A hydraulic ram lifts one side of a forklift's middle mast stage by pushing up under this part. Measure outward from the back face of the stage's rail, and forward from the rail's rear edge. The rail is 127 mm deep. A thick cross tie continues its back face for another 42 mm to the rear, at the same height. The ram's 40 mm rod stands 83 mm out and 63.5 forward, and has an M10 thread in its end. A 16 mm gusset will support the part from below, 4 to 20 mm behind the rail's edge. The outer mast's rail ends 36 mm below the top of the stage and passes underneath, so the part must fit in that height. The ram pushes with 18.7 kN at the rated load, and 22.6 at the relief valve. Two per truck, 240 a year.

The height is limited to 36 mm, so strength has to come from plate thickness and a long root. The ear is 31.75 mm S355, plasma-cut and welded to rail and tie. With its top level with the stage's, 4 mm remain over the outer rail.

Its root uses the rail's whole depth and the tie's 42 mm, 169 mm in all. At the relief valve's pressure the ram bends it with 22.6 kN x 83 mm = 1.88 kN m, which gives 1.88e6 / 28,400 mm³ = 66 MPa, even before the gusset helps.

From there the outline narrows toward the ram and ends 33 mm beyond its centre, so the 40 mm rod end is fully covered. The rear edge runs out past the gusset's place, to leave room for its weld. The ram pushes on the flat underside. The single 11 mm hole only takes the screw that keeps rod and ear together as the mast comes down. It is drilled, since plasma can't cut so small a hole cleanly through 31.75 mm.

CAD program (FreeCAD, mm):

```python
"""Ram ear, as on the right of the truck; the left one is the same plate turned over.

x runs outward from the mast's centre, with the back face of the stage's rail at x = 272.
y runs forward, with the rail's rear edge at y = -5. The underside is z = 0.
"""

import math
import FreeCAD as App
import Part
from FreeCAD import Vector

T16 = 15.88
T32 = 31.75
CLEAR = {3: 3.4, 4: 4.5, 5: 5.5, 6: 6.6, 8: 9, 10: 11, 12: 13.5, 16: 17, 20: 21}
RAIL_H = 127
RAIL_Y = -5
MAST_Y, STAGE_PITCH = RAIL_Y + RAIL_H / 2, 48
OUTER_X = 320
MIDDLE_X = OUTER_X - STAGE_PITCH
MIDDLE_TIE_R = 70
EAR_GUSSET_Y = RAIL_Y - 4
RAM_X = 355
CHAIN_Y = -61
WINDOW_Y = (CHAIN_Y - 24, CHAIN_Y + 24)
MIDDLE_TIE_Y = WINDOW_Y[0] - T32


def outline(points):
    """A closed outline through (x, y) or (x, y, corner radius)."""
    corners = []
    for before, p, after in zip([points[-1], *points], points, [*points[1:], points[0]]):
        at = Vector(p[0], p[1], 0)
        u = (Vector(before[0], before[1], 0) - at).normalize()
        v = (Vector(after[0], after[1], 0) - at).normalize()
        r = p[2] if len(p) > 2 else 0
        if r:
            half = math.acos(max(-1, u.dot(v))) / 2
            setback = r / math.tan(half)
            middle = (u + v).normalize() * (r / math.sin(half) - r)
            corners.append([at + u * setback, at + middle, at + v * setback])
        else:
            corners.append([at])
    edges = []
    for corner, following in zip(corners, [*corners[1:], corners[0]]):
        if len(corner) > 1:
            edges.append(Part.Arc(*corner).toShape())
        if (following[0] - corner[-1]).Length > 1e-6:
            edges.append(Part.LineSegment(corner[-1], following[0]).toShape())
    return Part.Face(Part.Wire(edges))


plate = outline([
    (MIDDLE_X, MIDDLE_TIE_Y + MIDDLE_TIE_R),
    (RAM_X - 4, EAR_GUSSET_Y - T16 - 9, 20),
    (RAM_X + 33, MAST_Y - 38, 25),
    (RAM_X + 33, MAST_Y + 34, 25),
    (MIDDLE_X, RAIL_Y + RAIL_H),
]).extrude(Vector(0, 0, T32))
hole = Part.makeCylinder(CLEAR[10] / 2, T32 + 2, Vector(RAM_X, MAST_Y, -1))

result = plate.cut(hole)
Part.show(result)
```
